- Bottom of the watertight body of a tracked cleaning robot. Datum: middle of the body, x along it, y across.
- It closes the space between the end walls' inner faces at x = -509 and x = 507 and the side walls' at y = ±275. All four are welded to it.
- An 8 kg battery, 200 x 330 mm, stands at x = -250. Its strap is held down by M6 nuts at y = ±190.
- An electronics tray of about 3 kg stands on four posts with M4 female threads, at x = 32 and 388, y = ±213.
- A channel is welded across it at x = -30.
- Condensate gathers at the lower end on slopes up to 20 degrees. An M12 breather drain, 20 mm across its head, goes at each end.
- Outdoors, washed from below; no screw may leak.
- 200 a year.

The floor carries only about 11 kg, and the walls and the cross channel hold it along its edges and near its middle. A flat sheet of 5052, 2 mm thick, is enough. It weighs 3.0 kg; at 3 mm it would weigh 4.5.

The blank is a plain rectangle, 1,016 x 550 mm, that fits between the four walls, so the seams can be welded from below. Laser cutting needs no tool.

Threads for tray and strap come from press-in studs, which leave no loose screw to seal. Pressing alone does not make them surely watertight, so the six heads must be covered with sealant from below once the body is welded and painted. Their holes, four of 4 mm and two of 6 mm, are drilled after cutting, because a pressed stud holds by the fit of its hole.

The drains sit on the centre line at x = ±490. That leaves their heads 7 mm from the rear wall and 9 mm from the front one, so little water stays behind. Their 12.3 mm holes clear the M12 thread.

The part in CadQuery (millimetres):

```python
"""Tub floor."""

import cadquery as cq

TUB_X, TUB_Y = 512, 280  # half length and half width
FLOOR_T = 2
SIDE_T = 5
END_T = {"front": 3, "rear": 5}
INNER_Y = TUB_Y - SIDE_T
DRAIN_X, DRAIN_D = 490, 12  # a breather drain at each end of the floor, where a slope gathers condensate
BATTERY_X = -250
STRAP_STUD_Y = 190
TRAY_X = 210
TRAY_POSTS = (356, 426)

FLOOR_ENDS = (END_T["front"] - TUB_X, TUB_X - END_T["rear"])

floor = (
    cq.Workplane("XY")
    .center(sum(FLOOR_ENDS) / 2, 0)
    .box(FLOOR_ENDS[1] - FLOOR_ENDS[0], 2 * INNER_Y, FLOOR_T, centered=(True, True, False))
    .faces(">Z")
    .workplane(origin=(0, 0, 0))
    .pushPoints([(-DRAIN_X, 0), (DRAIN_X, 0)])
    .hole(DRAIN_D + 0.3)
    # for clinch studs
    .pushPoints([(BATTERY_X, -STRAP_STUD_Y), (BATTERY_X, STRAP_STUD_Y)])
    .hole(6)
    .pushPoints([(TRAY_X + a * TRAY_POSTS[0] / 2, b * TRAY_POSTS[1] / 2) for a in (-1, 1) for b in (-1, 1)])
    .hole(4)
)

result = floor
```
